- Drives the last gear of a small disc drive, 100,000 a year.
- Datum: lower face of that gear.
- Mating gear: nylon, 41 teeth, module 1, 20°, profile shift -0.35, 7.8 mm wide, on an axis 26 mm away.
- Torque comes from an acetal worm wheel moulded onto this part's upper end. The plastic starts at 8.8 mm and ends at 14.1 mm; it also needs a way through the middle, as a sleeve round a fixed 3 mm pin.
- Tooth force: 66 N rated, 93 N at peak, both directions, at 261 rpm in grease.

With 26 mm centres, module 1 and 41 teeth on the mate, 11 teeth are left. So few would be undercut, so I shift the profile outward by 0.35, which the mate's -0.35 balances.

The teeth decide the material. At peak, 93 / (7.8 x 1 x 0.22) gives about 54 MPa at the root by Lewis, too much for acetal in long service but little for steel.

I make it as one plain toothed section, 11.6 mm long, which presses and sinters to shape with no cutting. The lower 7.8 mm mesh, 1 mm stays free, and the top 2.8 mm are buried in the wheel's plastic. There the teeth themselves are the key, so no knurl or flat is needed.

A 5.6 mm bore leaves the plastic sleeve a wall of about 1.3 mm round the pin, and 1.8 mm of steel under the tooth roots.

CAD program (FreeCAD, mm):

```python
"""Pinion. Sintered steel; the acetal worm wheel shrinks onto the upper ends of its teeth, which key and centre it.
The brief's datum, the lower face of the mating gear, lies at z = 26.4."""

import math
import FreeCAD as App
import Part
from FreeCAD import Vector

SPUR_M = 1
PINION_TEETH = 11
SHIFT = 0.35
BACKLASH = 0.08
PINION_Z = (26.4, 38)
SLEEVE_D = 5.6


def tan(angle):
    return math.tan(math.radians(angle))


def sin(angle):
    return math.sin(math.radians(angle))


def cos(angle):
    return math.cos(math.radians(angle))


def polar(radius, angle):
    return Vector(radius * cos(angle), radius * sin(angle), 0)


def teeth(module, count, shift=0, turn=0):
    """Involute teeth of 20 degrees; one tooth lies at the angle turn."""
    pitch = module * count / 2
    base, tip, root = pitch * cos(20), pitch + module * (1 + shift), pitch - module * (1.25 - shift)
    involute = lambda r: math.degrees(math.sqrt((r / base) ** 2 - 1) - math.acos(base / r))
    half = math.degrees((module * (math.pi / 2 + 2 * shift * tan(20)) - BACKLASH) / (2 * pitch)) + involute(pitch)
    start = max(base, root + 0.2 * module)
    flank = [(r, half - involute(r)) for r in (start, 0.55 * start + 0.45 * tip, tip)]
    edges = []
    for k in range(count):
        at, step = turn + 360 * k / count, 360 / count
        edges.append(Part.Arc(*[polar(r, at - a) for r, a in flank]).toShape())
        edges.append(Part.makeLine(polar(tip, at - flank[2][1]), polar(tip, at + flank[2][1])))
        edges.append(Part.Arc(*[polar(r, at + a) for r, a in flank[::-1]]).toShape())
        edges += Part.makePolygon([
            polar(start, at + flank[0][1]),
            polar(root, at + step / 2 - (step / 2 - flank[0][1]) * 0.7),
            polar(root, at + step / 2 + (step / 2 - flank[0][1]) * 0.7),
            polar(start, at + step - flank[0][1]),
        ]).Edges
    return Part.Face(Part.Wire(edges))


height = PINION_Z[1] - PINION_Z[0]
outline = teeth(SPUR_M, PINION_TEETH, SHIFT).translated(Vector(0, 0, PINION_Z[0]))
pinion = outline.extrude(Vector(0, 0, height))
pinion = pinion.cut(Part.makeCylinder(SLEEVE_D / 2, height + 2, Vector(0, 0, PINION_Z[0] - 1)))

result = pinion
Part.show(result)
```
